A pushrod moves each elevator half through a 3 mm aluminium blade that sticks out of the lower skin. The blade's tongue needs something to hold it inside, one piece on each side. That makes four per aircraft, 400 a year.

All distances are aft of the hinge line. The spar's rear face is at 21 mm; the strip in the trailing edge starts at 63 mm. Between the skins there is 8.4 mm of height at 21 mm, falling evenly to 4.2 mm at 58 mm. The tongue enters from 24 to 52 mm. It reaches 7.8 mm in from the lower skin's outer face at its front and 4.2 mm at its back.

A stalled servo pulls the blade with 190 N, parallel to the skin and 32 mm outside it, in either direction. Steady use is a third of that.

The pull acts well outside the skin, so it tries to tip the tongue out of its slot. A 1 mm skin alone could not hold that. Each piece is a small tapered rib of 6 mm glass-epoxy sheet, milled to its outline, glued to the tongue's side, to both skins and to the spar.

It starts at the spar and is 37 mm long, which covers the whole tongue and stops 4.5 mm short of the trailing strip. Its height falls from 8.1 to 3.9 mm, so it fills the space with a thin line of adhesive above and below.

Each rib offers about 136 mm² to the tongue. At stall the tipping adds 190 N x 36 mm x 16 mm / 17 600 mm⁴ = 6 MPa at the tongue's rear end, on two faces; the taper puts the centre of the glued area 16 mm ahead of that end. Steady use gives 2 MPa. Birch plywood shears between its plies at 2 to 3 MPa, so plywood ribs would have at most half the strength that a stall asks. Glass-epoxy sheet holds over 10 MPa with methacrylate adhesive on roughened faces, more than 1.5 times the stall's 6 MPa. A rib weighs 2.5 g, against 0.9 g in plywood. A pull test must confirm the joint's strength.

The part in FreeCAD (millimetres):

```python
"""Elevator horn rib.

x runs aft from the hinge line along the lower skin, y out of that skin from its outer face, and z through the rib's thickness.
So the rib is drawn upside down: its top edge here lies at the lower skin.
"""

import math
import FreeCAD as App
import Part
from FreeCAD import Vector

BOND = 0.15  # line of adhesive (methacrylate; epoxy on foam) between a shell and what it is bonded to
FIT = 0.05  # between flat faces that are bonded
THIN = 3
STOUT = 6  # glass-epoxy sheet; plywood would shear between its plies beside the tongue
TAIL_SIDE = (0.019, (0.06, 0.042), 0.22, 0.36, 0.056)
TAIL_WALL = 1
TAIL_FLAP = 95
COVE = 19
EDGE_STRIP = (3.6, 1.9)  # the gap between the skins where the strip in the trailing edge starts and ends


def outline(corners, z):
    points = [Vector(x, y, z) for x, y in corners]
    return Part.Face(Part.makePolygon(points + points[:1]))


slope = TAIL_SIDE[4]
lean = math.atan(slope)  # of each skin to the chord
top = -TAIL_WALL - BOND

# from the lower skin's outer face to the upper skin's bonded face, square to the upper skin at the hinge line
gap = 2 * (TAIL_WALL + FIT + slope * TAIL_FLAP) * math.cos(lean) + top


def depth(x):
    """From the lower skin's outer face to the upper skin's bonded face."""
    return (gap - x * math.sin(2 * lean)) / math.cos(2 * lean)


def front(y):
    """x of the upright face that stands aft of the hinge line."""
    return (COVE + THIN - 1 + FIT) / math.cos(lean) - y * math.tan(lean)


low = -depth(front(-depth(COVE)))
back = (gap - (EDGE_STRIP[0] + 0.3 - top) * math.cos(2 * lean)) / math.sin(2 * lean)

profile = outline([(front(low), low), (back, -depth(back)), (back, top), (front(top), top)], -STOUT / 2)
result = profile.extrude(Vector(0, 0, STOUT))
Part.show(result)
```
